The body of an electronics canister for 3,000 m of seawater, 300 bar outside and air inside, for five years. Take its front end as datum. A 220 cap closes the front for good, with a 183.8 spigot 25 long. At the rear a 220 lid comes off for service: its spigot is 183.9 across and 34 long, with two O-rings, and twelve M8 screws on a 202 circle reach 15 into the tube. The electronics hang from the lid and end in a 179 disc, 470 in from the lid's face. The canister is strapped down in two 30 mm saddles bored to 216, centred 245 and 435 from the front, which must also stop it sliding. Mass matters. Thirty a year.

Titanium grade 2 resists seawater and weighs little more than half as much as steel. At 30 a year the tube is turned from thick-walled stock.

The bore is 180, just clear of the 179 disc, and the outside is 220 to match lid and cap. A length of 510 holds the electronics' 470 and the cap's 25, with 15 spare.

Two waists, 216 across and 31 wide, drop into the saddles, and their shoulders stop the canister lengthwise. They are the thinnest free wall, at 18: 2 × 30 × 108² / (108² − 90²) = 196 MPa of hoop stress, equivalent to 170 with the end load, or 0.62 of yield.

Both ends are bored to 184 for the spigots. The lid's end has a lead-in of about 20° so the O-rings are not cut. Its M8 holes are blind, threaded 18 deep, with 5 of wall on each side below the lead-in. The front edge is bevelled by 3 for the cap's weld.

The model, in OpenSCAD:

```openscad
// Canister tube.

$fn = 96;
eps = 0.01;

CAN_D = 220;
CAN_BORE = 180;
CAN_L = 510;
CAN_Y = -245;
// turned true for saddles and straps, which stop on its shoulders; at 300 bar outside, the equivalent stress there is 170 MPa, 0.62 of yield
WAIST_D = 216;
WAIST_PLAY = 1;
CAN_SEAT_D = 184;
CAN_SEAT_L = 38;
CAN_LEAD = 4;
CAN_WELD = 3;
CAP_SPIGOT = 25;
LID_PCD = 202;
LID_SCREWS = 12;
LID_SCREW_AZ = 15;
SADDLE_T = 30;
SADDLE_Y = [0, 190];
PITCH = 1.25;  // M8
LID_TAP = [18, 22];

WAIST_Z = [for (y = SADDLE_Y) y - CAN_Y];

// Flat-ended hole down from the origin.
module bore(d, depth) {
    translate([0, 0, -depth]) cylinder(d = d, h = depth + eps);
}

// Blind tapped hole: the thread, and the tap drill beyond it.
module tap(d, depths, pitch) {
    bore(d - pitch, depths[1]);
    bore(d, depths[0]);
}

function grooves(middles, outside, root, width) = [
    for (z = middles) each [
        [outside / 2, z - width / 2],
        [root / 2, z - width / 2],
        [root / 2, z + width / 2],
        [outside / 2, z + width / 2]
    ]
];

difference() {
    rotate_extrude($fn = 360)
        polygon([
            [CAN_SEAT_D / 2, 0],
            [CAN_D / 2 - CAN_WELD, 0],
            [CAN_D / 2, CAN_WELD],
            each grooves(WAIST_Z, CAN_D, WAIST_D, SADDLE_T + WAIST_PLAY),
            [CAN_D / 2, CAN_L - 1],
            [CAN_D / 2 - 1, CAN_L],
            [CAN_SEAT_D / 2 + 1.4, CAN_L],
            [CAN_SEAT_D / 2, CAN_L - CAN_LEAD],
            [CAN_SEAT_D / 2, CAN_L - CAN_SEAT_L],
            [CAN_BORE / 2, CAN_L - CAN_SEAT_L - 2],
            [CAN_BORE / 2, CAP_SPIGOT + 4],
            [CAN_SEAT_D / 2, CAP_SPIGOT + 2]
        ]);

    for (i = [0 : LID_SCREWS - 1])
        rotate([0, 0, LID_SCREW_AZ + 360 / LID_SCREWS * i])
            translate([LID_PCD / 2, 0, CAN_L])
                tap(8, LID_TAP, PITCH);
}
```
